- In a robot's hip, a plastic-cased servo stands between two blocks, one at each end. This piece must carry the leg's load past the servo, so that its flanges don't.
- Datum: the centre of the servo's case, seen from its shaft side.
- Case: 20 mm wide and 40 mm long.
- Each flange is held to its block by two M3 screws, 24 mm above or below the datum and 5 mm either side. The piece lies between flange and block.
- The upper block has a step 27.6 mm above the datum, and the lower one a wall 9.6 mm to the inner side.
- A strut joins the blocks 14 mm to the inner side. It takes the compression.
- Load: about 70 N of tension on the outer side when a foot lands with 16 N.
- It serves left and right hips. Six a year.

The servo's own four screws already join both blocks, so a flat plate under the flanges needs no further fastening. I laser-cut it from 1.5 mm aluminium as a C. Two arms take the screws, and a strip runs down the outer side of the case. A flat plate can be turned over, so one shape fits both sides of the robot.

The opening leaves 0.3 mm beside the case. The strip beyond it is 3.7 mm wide, and 70 N on 3.7 × 1.5 mm is 13 MPa. Its centre is 26 mm from the strut, which keeps both forces low. The arms bend between screw and strip, at under 50 MPa.

The screw holes are 3.1 mm, closer than usual for M3, so the plate takes up load before the plastic flange can move far. The plate is 54.6 mm long, which keeps it 0.3 mm from the upper step. It is deburred and anodised black.

CAD program (CadQuery, mm):

```python
"""Hip tie. Joins the lower and the upper block round the lift servo's outer side. With the strut on the inner side it carries the leg's moment,
so that the servo's flanges don't. The origin is the servo's shaft, 10 mm below the case's centre; x runs to the outer side and y up"""

import cadquery as cq


class Servo:
    def __init__(self, length, width, nose, hole_pitch, hole_rows):
        self.length, self.width, self.nose = length, width, nose
        self.hole_pitch, self.hole_rows = hole_pitch, hole_rows


STANDARD = Servo(40, 20, 10, 48, (-5, 5))  # standard servo face: holes 48 x 10
SERVO_CORNER = 2
SERVO_GAP = 0.3
TIE_T, TIE_V, TIE_ARM, TIE_HOLE = 1.5, (-9, 14), 7, 3.1  # under the lift servo's flanges


def flange_holes(servo):
    middle = servo.length / 2 - servo.nose
    return [(x, middle + end * servo.hole_pitch / 2) for end in (-1, 1) for x in servo.hole_rows]


ROOT_TOP_U, HIP_UNDER_U = -STANDARD.nose - SERVO_GAP, STANDARD.length - STANDARD.nose + SERVO_GAP

(inner, outer), side = TIE_V, STANDARD.width / 2 + SERVO_GAP
low, high, throat = ROOT_TOP_U - TIE_ARM, HIP_UNDER_U + TIE_ARM, [(side, HIP_UNDER_U), (side, ROOT_TOP_U)]

result = (
    cq.Workplane("XY")
    .polyline([(inner, low), (outer, low), (outer, high), (inner, high), (inner, HIP_UNDER_U), *throat, (inner, ROOT_TOP_U)])
    .close()
    .extrude(TIE_T)
    .edges("|Z")
    .fillet(SERVO_CORNER)
    .faces(">Z")
    .workplane(origin=(0, 0, TIE_T))
    .pushPoints(flange_holes(STANDARD))
    .hole(TIE_HOLE)
)
```
